Under a motor's plastic cable outlet, water must be kept from the openings in the metal below. Design the flat seal. Positions are in mm from the outlet's centre, x across and y to the rear.

- Outlet's foot: 28 x 23, corners R 2.4, wall 1.6.
- Stand-offs 4.6 across at (±10.5, -1.5) hold the outlet 0.8 above the metal. Their screws have their own sealing washers.
- The cable's grommet presses on the front edge, back to y = -7.7.
- To stay uncovered: a lead slot 11.5 x 5 at (0, 4.85); a 3 mm pin at (0, -6), which stands proud; and an earth lug with a 5.6 eye at (8.9, 6.5). The lug's barrel, 2.6 across, runs from the eye at 228° anticlockwise from x, ending 8 from the eye's centre.
- IP65, oil mist, up to 100 °C.
- 20,000 a year.

The seal is flat with a few openings, so it is cut from 1 mm nitrile sheet with a steel-rule die, which costs little. Nitrile stands oil. In the 0.8 mm gap it is squeezed by 20 percent.

The outside follows the outlet's foot. Two overlapping windows make one T-shaped opening. The narrow part is 12 mm wide, takes in the lead slot and reaches forward past the pin. The wide part is 24.2 mm and clears the lug's eye. A strip 3.8 mm deep remains in front, so the grommet rests on rubber over its whole foot. The strip's rear edge at y = -7.7 leaves 0.2 mm to the pin. A strip 4 mm deep would touch the front of the pin at y = -7.5, with no clearance, and rubber caught on the pin would be held off the metal.

The lug's barrel crosses the inner corner where the two windows meet. A sharp corner would lie under it and lift, so both such corners are rounded R 4. Rounding both keeps the gasket symmetrical, and it can go on either face up.

The holes for the stand-offs are 4.8 mm, 0.1 mm clear all round, with at least 2.1 mm of rubber between them and the opening.

CAD program (build123d, mm):

```python
"""Power gasket."""

from types import SimpleNamespace
from build123d import *

PAD_T = 1
STAND_OFF_D = 4.6
PAD_LUG_R = 4  # where the power gasket's two windows meet, so that it lies flat beside the earth lug
POWER_OUTLET = SimpleNamespace(z=81.5, base=(28, 23), knee=4.5, top=(21, 19), top_shift=-1.5, h=12.2, cable_h=5.7,
                               screws=[(10.5, -1.5), (-10.5, -1.5)], in_corners=False, floor=2.6, screw=8, ridge=None, skirt=None,
                               collar=(14, 10.2), windows=[(12, 17.4, 1), (24.2, 6.5, 6.45)])
o = POWER_OUTLET

with BuildPart() as part:
    with BuildSketch() as pad:
        RectangleRounded(*o.base, 2.4)
        for width, length, y in o.windows:
            with Locations((0, y)):
                RectangleRounded(width, length, 2, mode=Mode.SUBTRACT)
        if o is POWER_OUTLET:
            (width, _, _), (_, length, y) = o.windows
            corner = Vector(width / 2, y - length / 2)
            fillet([v for v in pad.vertices() if (Vector(abs(v.X), v.Y) - corner).length < 1e-5], PAD_LUG_R)
        with Locations(*o.screws):
            Circle(STAND_OFF_D / 2 + 0.1, mode=Mode.SUBTRACT)
    extrude(amount=PAD_T)

result = part.part
```
